The belt case at the back of a robot's elbow is open and needs a lid that keeps out dust and spatter (IP54, with a bead of sealant on the joint).

The case's flat rim is 10 mm wide. Its outer edge follows two arcs joined by straight lines: radius 57 mm about the datum axis, and radius 46 mm about a point 131.7 mm to one side. The rim may be drilled and tapped for M4 anywhere.

A tube 53.1 mm across comes out through the lid on the datum axis and turns 165° each way. A rubber V-ring on the tube presses its lip on the lid's outer face, out to 63 mm across, so that zone must be flat and free of screws. No load beyond handling. The lid comes off whenever the belt is changed. We build 600 a year.

A flat lid is enough, because the case already has the depth that the belt needs. I cut it by laser from 1.9 mm S235 sheet and powder coat it. The outline follows the rim, about 235 × 114 mm, so nothing overhangs and the full 10 mm of rim seals.

The hole for the tube is 54 mm, which leaves a little under 0.5 mm all round. The tube turns freely, and the V-ring's lip covers the gap on the flat face outside it.

Five M4 screws sit on the middle of the rim, three round the large end and two at the small one. The nearest is 52 mm from the tube's axis, well clear of the seal's track. The long sides have no screw for about 156 mm, so there the joint relies on the sealant.

The model, in FreeCAD:

```python
"""Belt cover."""

import math
import FreeCAD as App
import Part
from FreeCAD import Vector

CLEAR = {3: 3.4, 4: 4.5, 5: 5.5, 6: 6.6, 8: 9, 10: 11}
THIN = 1.9
BELT_CASE_R = (57, 46)
BELT_CASE_WALL = 10
BELT_PITCH = 5
A4_BELT = (96, 52, 34)
LINER_D = 53


def polar(r, angle):
    return r * math.cos(math.radians(angle)), r * math.sin(math.radians(angle))


def pitch_r(teeth):
    return teeth * BELT_PITCH / (2 * math.pi)


def centres(belt):
    """The distance at which a belt is taut on its two pulleys."""
    free = (belt[0] - (belt[1] + belt[2]) / 2) * BELT_PITCH / 4
    return free + math.sqrt(free ** 2 - (pitch_r(belt[1]) - pitch_r(belt[2])) ** 2 / 2)


BELT_COVER_SCREWS = [Vector(c, 0, 0) + Vector(*polar(r - BELT_CASE_WALL / 2, a), 0)
                     for c, r, angles in ((0, BELT_CASE_R[0], (90, 180, 270)), (centres(A4_BELT), BELT_CASE_R[1], (-55, 55))) for a in angles]


def rod(d, z0, z1, spot=Vector(0, 0, 0)):
    return Part.makeCylinder(d / 2, z1 - z0, spot + Vector(0, 0, z0))


def outline(circles):
    """The face in the XY plane inside a taut line round the circles."""
    (xa, ya, ra), (xb, yb, rb) = circles
    a, b = Vector(xa, ya, 0), Vector(xb, yb, 0)
    along = (b - a).normalize()
    across = Vector(-along.y, along.x, 0)
    turn = math.asin((ra - rb) / (b - a).Length)
    low = along * math.sin(turn) - across * math.cos(turn)
    high = along * math.sin(turn) + across * math.cos(turn)
    return Part.Face(Part.Wire([
        Part.LineSegment(a + low * ra, b + low * rb).toShape(),
        Part.Arc(b + low * rb, b + along * rb, b + high * rb).toShape(),
        Part.LineSegment(b + high * rb, a + high * ra).toShape(),
        Part.Arc(a + high * ra, a - along * ra, a + low * ra).toShape(),
    ]))


def belt_case():
    return [(0, 0, BELT_CASE_R[0]), (centres(A4_BELT), 0, BELT_CASE_R[1])]


circles = belt_case()
thickness = THIN
holes = [rod(LINER_D + 1, -1, 9), *[rod(CLEAR[4], -0.01, THIN + 0.01, spot) for spot in BELT_COVER_SCREWS]]

piece = outline(circles).extrude(Vector(0, 0, thickness))
result = piece.cut(holes)
Part.show(result)
```
